When the hose arm of a panel-washing robot swings out sideways, it twists the thin lid with up to 21 N m, and two of these parts carry that moment from the lid's middle to its sides. Each is bonded to the lid's underside with structural adhesive, centred 57 mm behind the front face, between a central aluminium channel whose 16 mm deep flank is 62 mm from the centre line and a gasket whose inner edge is at 179 mm. A strap that holds the open lid is fixed by an M4 screw to the rear of the right-hand one, 168 mm from the centre line and 11 mm below the lid's underside.

One shape should serve both sides, so the rib is a plain symmetrical channel with the strap's thread in one flange; on the left robot side that thread simply stays empty.

Folded from 3 mm 5052, it is 56 mm wide with 16 mm flanges, which meet the central channel's flank below its bend and are welded there. If one rib took all 21 N m, the stress would be 21,000 / 387 mm³ = 54 MPa. Beside the weld the alloy is annealed and yields at about 65 MPa, so one rib alone would only just hold; shared equally by the two, the stress is 27 MPa, well within that.

It is 115 mm long, and ends 2 mm short of the gasket so that it never lifts the seal. The M4 thread sits 11 mm below the lid's underside, in the flat of the flange. Coating waits until the ribs are welded on, as anodising would spoil the weld.

The model, in build123d:

```python
"""Lid rib. A channel along x, from the lid's central channel (the stiffener) to the gasket. z = 0 is the lid's underside.

x = 0 and y = 0 are the rib's own middle, 119.5 from the lid's centre line and 57 behind its front face; y runs to the rear, and -x to the robot's right.
"""

from build123d import *

SIDES = (-1, 1)  # right, left
LID_Z = 200
LID_T = 1.5
STIFFENER_W = 124
STIFFENER_H = 16
STIFFENER_T = 3
RIB_W = 56
RIB_END = 177
STAY_X = -168
STAY_Z = LID_Z - LID_T - STIFFENER_H + 5


def at(point, z_dir=(0, 0, 1), x_dir=None):
    return Plane(point, x_dir=x_dir, z_dir=z_dir).location


def bent(line, t, r):
    """Section of sheet t thick about a middle line, bent with the inside radius r."""
    line = [Vector(p) for p in line]
    ways = [(b - a).normalized() for a, b in zip(line, line[1:])]
    lefts = [Vector(-w.Y, w.X) for w in ways]
    mitres = [lefts[0], *((a + b) / (1 + a.dot(b)) for a, b in zip(lefts, lefts[1:])), lefts[-1]]
    skins = {s: [p + m * (s * t / 2) for p, m in zip(line, mitres)] for s in SIDES}
    with BuildSketch() as section:
        with BuildLine():
            Polyline(*skins[-1], *skins[1][::-1], close=True)
        make_face()
        for k in range(1, len(line) - 1):
            for s in SIDES:
                inside = ways[k - 1].cross(ways[k]).Z * s > 0
                fillet(section.vertices().sort_by_distance(skins[s][k])[0], r if inside else r + t)
    return section.sketch


RIB_HALF = (RIB_END - STIFFENER_W / 2) / 2
RIB_SCREW = (STAY_X + RIB_END - RIB_HALF, RIB_W / 2, STAY_Z - LID_Z + LID_T)

y, m = (RIB_W - STIFFENER_T) / 2, STIFFENER_T / 2
with BuildPart() as channel:
    with BuildSketch(Plane.YZ):
        add(bent([(-y, -STIFFENER_H), (-y, -m), (y, -m), (y, -STIFFENER_H)], STIFFENER_T, STIFFENER_T))
    extrude(amount=RIB_HALF, both=True)
    with Locations(at(RIB_SCREW, (0, 1, 0))):
        Hole(4 / 2, STIFFENER_T)

result = channel.part
```
